The robot's rubber tracks run on pairs of wheels, one wheel on each side of the track's guide lugs. Design one wheel that serves every place, as 960 a year are needed.

Measure from the track's middle plane, in mm. The lugs are 52 wide and 20 high, and the track reaches out to 90. The axle is 100 above the ground, and the track is 20 thick with its ribs.

The wheel turns with a 20 mm axle. On the inside it must press on a bearing's inner ring, whose face is at 23 and whose outside diameter is about 28; the outer ring stands still. The axle's head or nut, at most 36 across, clamps the wheel at 37, and the axle's threaded end reaches 63.

A pair carries up to 4.1 kN, at the rear when the drive's peak pull tightens the track, and a stone can put it all on one wheel. Mud and water are constant.

The axle's height less the track's thickness gives a radius of 80 mm. The inner face stands at 27, which leaves the lugs 1 mm a side, and a 3 mm chamfer guides them in.

A boss of 28 mm diameter stands 4 mm proud of that face. It reaches the bearing and presses only on the inner ring. With the 10 mm web behind it, it makes up the 14 mm that the axle clamps.

The rim is 40 mm wide, so it ends at 67, and 9 mm thick at its outer edge. The outside is dished, and the axle's head, nut and thread end lie inside the rim, safe from kerbs. The web thickens to between 17 and 19 mm before it meets the rim. Two shallow grooves run round the tread.

All of this is round, so I turn it from a slice of 6061-T6 bar and anodise it. One shape for all places repays a good set of soft jaws.

The model, in CadQuery:

```python
"""Wheel. z = 0 is the face toward the track's middle."""

import cadquery as cq

WHEEL_R, WHEEL_W, WHEEL_GAP, WHEEL_WEB = 80, 40, 54, 10
TREAD_GROOVES = (11, 26)
AXLE_D = 20
WHEEL_BEARING = (20, 47, 14)
BEARING_GAP = 18
HUB_T = BEARING_GAP + 2 * WHEEL_BEARING[2]

hub, r = (HUB_T - WHEEL_GAP) / 2, AXLE_D / 2
grooves = [p for z in TREAD_GROOVES for p in ((WHEEL_R, z), (WHEEL_R - 1, z), (WHEEL_R - 1, z + 3), (WHEEL_R, z + 3))]

# Half the section of a round piece, as (radius, height).
section = cq.Sketch().polygon([
    (r, hub), (14, hub), (14, 0), (WHEEL_R, 0), *grooves, (WHEEL_R, WHEEL_W), (WHEEL_R - 9, WHEEL_W),
    (WHEEL_R - 14, 19), (48, 17), (42, WHEEL_WEB), (r, WHEEL_WEB), (r, hub),
])

# Rounded corners: radius, height, fillet radius
for x, z, size in [(14, 0, 2), (WHEEL_R - 14, 19, 4), (42, WHEEL_WEB, 2)]:
    section = section.reset().vertices(cq.selectors.NearestToPointSelector((x, z, 0))).fillet(size)

# Chamfered corners: radius, height, chamfer leg
for x, z, size in [
    (r, hub, 0.5), (14, hub, 0.5), (WHEEL_R, 0, 3), (WHEEL_R, WHEEL_W, 3),
    (WHEEL_R - 9, WHEEL_W, 1), (r, WHEEL_WEB, 0.3),
]:
    section = section.reset().vertices(cq.selectors.NearestToPointSelector((x, z, 0))).chamfer(size)

wheel = cq.Workplane("XZ").placeSketch(section.reset()).revolve(360, (0, 0, 0), (0, 1, 0))

result = wheel
```
